This is the carrying half of a mains control box on a welding machine's frame. Outside size of the box: 100 wide, 242 long, 183 high. A separate cover of 1.2 mm sheet closes the far side and the top.

Measure a from the frame-side face, b from the front, h from the bottom.

- Four insulating spacers, 12 mm across, M6, on the frame side: b 127 and 215, h 16 and 135.
- Circuit board, 130 x 100, centred at b 148, h 127, its back at a 10; standoffs 121 x 91 apart.
- Power supply, 159 x 30 x 97, standing on the bottom; M3 from below at a 77, b 100 and 217.
- End panels, screwed from the side at b 14 and 231, h 30 and 150.
- Three M4 earth studs on the bottom.

About 3 kg in all, 220 V, IP20, shaken in vans. 400 a year.

The frame-side wall and the bottom carry the board and the supply, so they are one sheet; the cover closes the far side and the top. With the far side and top open, a fitter reaches every terminal but the power supply's. Those face the frame-side wall, 76 mm away, so the supply is wired before it is screwed down.

It is 1.21 mm DC01, laser cut with all its holes and folded twice: bottom, wall, and a 22 mm lip along the top. The lip stiffens the wall's free edge and gives the cover two screws. It sits one sheet lower than the box's top, so the cover lies over it at 183 mm.

The bottom stops 2.7 mm short of the full width: 1.2 mm for the cover's wall and 1.5 mm of clearance for folding error.

Board standoffs and earth studs are pressed into 4.2 and 4 mm holes, since thin sheet holds no useful M3 or M4 thread. Pilot holes of 2.3 mm in the lip take tapping screws.

The end panels, once screwed in, stiffen the wall. They don't brace the bottom: they end 1.3 mm short of it and of the lip. So the bottom carries the supply as a shelf from its fold. At a jolt of 5 g, the 0.48 kg supply, 77 mm out, and the sheet's own weight bend it with 2.2 N m. Over the supply's 159 mm length that is 56 MPa, against a yield of at least 140 MPa, so it holds.

CAD program (CadQuery, mm):

```python
"""Case."""

import cadquery as cq

CLEAR = {3: 3.4, 4: 4.5, 5: 5.5, 6: 6.6, 8: 9.0}
THIN = 1.21
BOX_W = 100
BOX_L = 242
BOX_H = 183
SPACERS = [(y, z) for y in (127, 215) for z in (16, 135)]
FRONT_IN = 4
REAR_IN = 1
PANEL_SCREW_Y = 10
PANEL_SCREW_ZS = (30, 150)
LID_SCREWS = [(-12, 41), (-12, 222)]
BOARD_Y = 148
BOARD_Z = 127
BOARD_L = 130
BOARD_W = 100
BOARD_HOLE_IN = 4.5
BOARD_HOLES = [(u * (BOARD_L / 2 - BOARD_HOLE_IN), v * (BOARD_W / 2 - BOARD_HOLE_IN)) for u in (-1, 1) for v in (-1, 1)]
SUPPLY_X, SUPPLY_Y, SUPPLY_SCREWS = -77, 78, (22, 139)
EARTH_X = -35
EARTH_YS = (185, 150, 115)

PILOT, PASS = 2.3, 3.2  # holes for 2.9 tapping screws
PANEL_SCREWS = [(y, z) for y in (FRONT_IN + PANEL_SCREW_Y, BOX_L - REAR_IN - PANEL_SCREW_Y) for z in PANEL_SCREW_ZS]


def make_case():
    top = BOX_H - THIN
    edge = THIN + 1.5 - BOX_W
    bend = 2 * THIN  # outer radius; the inner radius is THIN
    side = cq.Workplane("YZ")
    base = cq.Workplane("XY")
    lid = cq.Workplane("XY", origin=(0, 0, top))
    return (
        cq.Workplane("XZ")
        .moveTo(edge, 0)
        .lineTo(-bend, 0)
        .tangentArcPoint((0, bend), relative=False)
        .lineTo(0, top - bend)
        .tangentArcPoint((-bend, top), relative=False)
        .lineTo(-22, top)
        .lineTo(-22, top - THIN)
        .lineTo(-bend, top - THIN)
        .tangentArcPoint((-THIN, top - bend), relative=False)
        .lineTo(-THIN, bend)
        .tangentArcPoint((-bend, THIN), relative=False)
        .lineTo(edge, THIN)
        .close()
        .extrude(-BOX_L)
        .copyWorkplane(side)
        .pushPoints(SPACERS)
        .circle(CLEAR[6] / 2)
        .cutBlind(-THIN)
        .copyWorkplane(side)
        .pushPoints([(BOARD_Y + u, BOARD_Z + v) for u, v in BOARD_HOLES])
        .circle(4.2 / 2)
        .cutBlind(-THIN)
        .copyWorkplane(side)
        .pushPoints(PANEL_SCREWS)
        .circle(PASS / 2)
        .cutBlind(-THIN)
        .copyWorkplane(lid)
        .pushPoints(LID_SCREWS)
        .circle(PILOT / 2)
        .cutBlind(-THIN)
        .copyWorkplane(base)
        .pushPoints([(SUPPLY_X, SUPPLY_Y + y) for y in SUPPLY_SCREWS])
        .circle(CLEAR[3] / 2)
        .cutBlind(THIN)
        .copyWorkplane(base)
        .pushPoints([(EARTH_X, y) for y in EARTH_YS])
        .circle(4 / 2)
        .cutBlind(THIN)
    )


result = make_case()
```
